Two paper tractors slide sideways along this shaft and are clamped on it at the width of the form. It spans two steel side plates, 3 mm thick, whose inner faces are 480 mm apart. Each plate has one 5.5 mm hole on the shaft's axis, reached from outside. The tractors have 12 mm bores and must slide along the whole length between the plates.

The shaft also ties the plates together. Its worst load is a hand leaning on a tractor at mid-span with 100 N; the pull of the paper, 83 N over both tractors, is less. The clamps are moved at every change of form, in paper dust and without oil. Yearly need: 1,500.

Repeated clamping would score a soft bar, and a scored bar stops the tractors sliding. I take ground, hardened shaft steel of 12 mm diameter, which fits the tractors' bores as bought.

It is sawn to 480 mm, so its end faces meet the plates and set their distance. Each end has an M5 thread, 11 mm deep, for a screw through the plate. The threads lie on the axis, where the bar is soft enough to drill and tap. The full diameter runs from end to end, with no shoulders to limit the tractors.

With 100 N at mid-span and the ends taken as free to tilt, the stress is 100 × 480 / 4 / 170 mm³ = 71 MPa. The bar bends 1.1 mm and springs back. That is acceptable for a passing hand load.

The model, in FreeCAD:

```python
"""Support shaft."""

import FreeCAD as App
import Part
from FreeCAD import Vector

SIDE_X = 240
END_HOLE = 11
SUPPORT_D = 12
PITCHES = {3: 0.5, 4: 0.7, 5: 0.8, 6: 1}


def tapped(body, d, depth, end, inward):
    """Blind thread in the middle of an end face, with the core hole two pitches deeper."""
    thread = Part.makeCylinder(d / 2, depth, end, inward)
    core = Part.makeCylinder((d - PITCHES[d]) / 2, depth + 2 * PITCHES[d], end, inward)
    return body.cut(thread).cut(core)


up = Vector(0, 0, 1)
down = Vector(0, 0, -1)

shaft = Part.makeCylinder(SUPPORT_D / 2, SIDE_X, Vector(0, 0, 0), up).fuse(
    Part.makeCylinder(SUPPORT_D / 2, SIDE_X, Vector(0, 0, -SIDE_X), up)
)
for end, inward in ((Vector(0, 0, -SIDE_X), up), (Vector(0, 0, SIDE_X), down)):
    shaft = tapped(shaft, 5, END_HOLE, end, inward)

result = shaft
Part.show(result)
```
